- One of two equal hold-downs, at opposite ends of a battery in a robot's electrics box.
- Datum: the surface the battery stands on, at the battery's end face.
- Battery: 170 mm high, 130 mm wide at this end, 6.9 kg. Its terminal is 16 mm across and stands 40 mm to one side of the middle, 27.5 mm in from the end face.
- A foam pad, 30 × 26 × 3 mm, lies on the battery's top under this part and must be squeezed to 2 mm.
- An M5 screw comes up through the floor 16.4 mm outside the end face. No spanner reaches its upper end.
- Load: 68 N upward, from a 2 g jolt shared by two, or 135 N endways at the battery's foot.
- The battery is lifted out for service.
- 240 a year.

A strap right over the battery would pass close to the terminals and need a buckle. A Z-shaped hook at each end needs one screw and lifts away with it.

It is 1.9 mm 5052, 30 mm wide, laser-cut and bent twice. That width stays 17 mm clear of the terminal. The leg stands 0.5 mm off the end face and so also stops the battery endways. The top arm's underside is 172 mm up, which squeezes the pad by 1 mm, and it reaches about 33 mm over the battery.

The foot has a 6.4 mm hole for a pressed-in M5 nut, since the screw can only be turned from below.

The screw is the critical place: 68 N at 35 mm is 2.4 N m. On the 23.6 mm left beside the hole that gives 168 MPa, against a typical yield of 193 but a guaranteed one of only 160. Sheet at that minimum begins to yield at its surface and may take a slight set. It still holds the battery, as the whole section yields only at 23.6 × 1.9² / 4 × 160 = 3.4 N m.

The model, in CadQuery:

```python
"""Battery strap."""

import cadquery as cq

THIN = 1.9
MID = 3.04
THICK = 4.76
HEAVY = 6.35
BEND_R = {THIN: 2, MID: 4, THICK: 6, HEAVY: 10}
CLINCH_HOLE = {4: 5.4, 5: 6.4}
BATTERY = (130, 195, 170)
BATTERY_FOOT = 14
BATTERY_HOOK = (30, 35)
PAD_GAP = 2
HOOK_TOP = BATTERY[2] + PAD_GAP + THIN


def setback(t):
    """From the outside corner of a bend to where its radius begins."""
    return BEND_R[t] + t


def make_battery_strap():
    """One of two hooks over the battery's top; y runs outward from its leg's outer face, 2.4 mm outside the battery's end face."""
    s, r = setback(THIN), BEND_R[THIN]
    width, hook_l = BATTERY_HOOK
    foot_end = r + BATTERY_FOOT + 7
    return (
        cq.Workplane("YZ")
        .moveTo(-hook_l, HOOK_TOP)
        .lineTo(-s, HOOK_TOP)
        .tangentArcPoint((0, HOOK_TOP - s), relative=False)
        .lineTo(0, s)
        .tangentArcPoint((r, THIN), relative=False)
        .lineTo(foot_end, THIN)
        .lineTo(foot_end, 0)
        .lineTo(r, 0)
        .tangentArcPoint((-THIN, s), relative=False)
        .lineTo(-THIN, HOOK_TOP - s)
        .tangentArcPoint((-s, HOOK_TOP - THIN), relative=False)
        .lineTo(-hook_l, HOOK_TOP - THIN)
        .close()
        .extrude(width / 2, both=True)
        .edges("|Z and (<Y or >Y)")
        .fillet(3)
        .faces("<Z")
        .workplane(origin=(0, BATTERY_FOOT, 0))
        .hole(CLINCH_HOLE[5], THIN)
    )


result = make_battery_strap()
```
